This upright closes the back of a countertop food machine's chassis and carries its electrics. Datum: y from the middle, z from the counter.

- It stands on a floor plate at z 23. M4 screws come up through that plate at y 0 and ±80, 17 mm ahead of the upright's rear face.
- Two side frames are screwed to it at y ±112, z 392 and 438. A loaded hopper can put 50 N on each.
- It carries a control board (hole square 120, centre 52, 190), a 480 g power supply (two M3, 78 apart, centre −79, 190), a terminal block (two M3, 30 apart, centre 70, 108), an M16 cord gland (70, 46) and an M4 earth point (112, 75).
- The housing's skin lies 9 mm behind and is held by M5 screws at y ±100, z 350. Its vents span y ±70, z 278 to 322.
- The housing's earth stud at (−62, 60) must be reached from inside.
- Light weight is wanted. Yearly need: 1,000.

One bent plate can be stand, tie and mounting board at once. I use 3 mm mild steel, laser-cut, with a single 25 mm foot bent forwards, and zinc-plate it. Steel takes clinch nuts and standoffs, and gives the earth point a sound path.

The plate is 264 mm wide and reaches z 462. Three windows take out about 430 cm², or 430 × 0.304 × 7.85 = 1.0 kg. The largest lies in front of the housing's vents, so air passes. The low one on the left gives a way to the earth stud. The third is behind the control board.

The foot has M4 clinch nuts, because its screws come from below. The board stands on pressed-in standoffs, and two larger ones reach back to the housing's screws. The supply has its own threads, so it gets plain 3.4 mm holes; the terminal block's holes are tapped.

The part in build123d (millimetres):

```python
"""Rear frame. y and z are the brief's; x runs forwards, and the upright's front face lies at x = -197."""

from build123d import *

FOOT_H = 20
PLATE = 3.04
FLOOR = FOOT_H + PLATE
FLANGE, FLANGE_HOLE = 25, 17
M4_NUT = 5.4
FRAME_Y = 95
FRAME_REAR = -197
REAR_HALF, REAR_TOP = 132, 462
REAR_FOOT_SCREWS = [(FRAME_REAR - PLATE + FLANGE_HOLE, y) for y in (0, 80, -80)]
FRAME_REAR_Z = (392, 438)
REAR_POSTS = [(s * 100, 350) for s in (1, -1)]
BOARD_AT = (52, 190)
BOARD_HOLES = (120, 120)
SUPPLY_AT = (-79, 190)
SUPPLY_HOLES = 78
GLAND_AT = (70, 46)
TERMINAL_AT = (70, 108)
EARTH_AT = (112, 75)


def corners(centre, size):
    return [(centre[0] + a * size[0] / 2, centre[1] + b * size[1] / 2) for a in (-1, 1) for b in (-1, 1)]


def level(z):
    return Plane.XY.offset(z)


def across(x):
    """Sketches in (y, z), facing forwards (+x)."""
    return Plane.YZ.offset(x)


def side(y):
    """Sketches in (x, z), facing -y."""
    return Plane.XZ.offset(-y)


def outline(*points):
    """A polygon; a third number rounds that corner."""
    with BuildSketch() as sketch:
        with BuildLine():
            Polyline([p[:2] for p in points], close=True)
        make_face()
        for p in points:
            if len(p) > 2:
                fillet(sketch.vertices().sort_by_distance((p[0], p[1], 0))[0], p[2])
    return sketch.sketch


def pane(x0, x1, y0, y1, r=0):
    return outline(*[(x, y, r) if r else (x, y) for x, y in ((x0, y0), (x1, y0), (x1, y1), (x0, y1))])


def prism(plane, sketch, length, mode=Mode.ADD):
    extrude(plane * sketch, length, dir=plane.z_dir, mode=mode)


def holes(plane, points, d, depth=None):
    with Locations(plane):
        with Locations(*points):
            Hole(d / 2, depth)


def flange(corner, along, out, length):
    """Section of a flange that is bent off a plate: corner is the outside of the bend, along leads into the plate, out along the flange."""
    def at(a, b, *radius):
        return (corner[0] + a * along[0] + b * out[0], corner[1] + a * along[1] + b * out[1], *radius)
    return outline(at(2 * PLATE + 1, 0), at(0, 0, 2 * PLATE), at(0, length), at(PLATE, length), at(PLATE, PLATE, PLATE), at(2 * PLATE + 1, PLATE))


back = FRAME_REAR - PLATE
face = across(back)
with BuildPart() as frame:
    prism(face, outline((-REAR_HALF, FLOOR + 2 * PLATE), (REAR_HALF, FLOOR + 2 * PLATE), (REAR_HALF, REAR_TOP, 6), (-REAR_HALF, REAR_TOP, 6)), PLATE)
    prism(side(REAR_HALF), flange((back, FLOOR), (0, 1), (1, 0), FLANGE), 2 * REAR_HALF)
    for window in ((-86, 86, 268, 420), (-118, -25, 42, 125), (6, 100, 140, 240)):
        prism(face, pane(*window, 12), PLATE, Mode.SUBTRACT)
    holes(level(FLOOR), REAR_FOOT_SCREWS, M4_NUT, 4)
    holes(face, [(s * (FRAME_Y + FLANGE_HOLE), z) for s in (1, -1) for z in FRAME_REAR_Z], 4.5, 4)
    holes(face, [EARTH_AT], M4_NUT, 4)
    holes(face, REAR_POSTS, 7.1, 4)
    holes(face, corners(BOARD_AT, BOARD_HOLES), 4.2, 4)
    holes(face, [(SUPPLY_AT[0], SUPPLY_AT[1] + s * SUPPLY_HOLES / 2) for s in (1, -1)], 3.4, 4)
    holes(face, [(TERMINAL_AT[0] + s * 15, TERMINAL_AT[1]) for s in (1, -1)], 3, 4)
    holes(face, [GLAND_AT], 16.3, 4)

result = frame.part
```
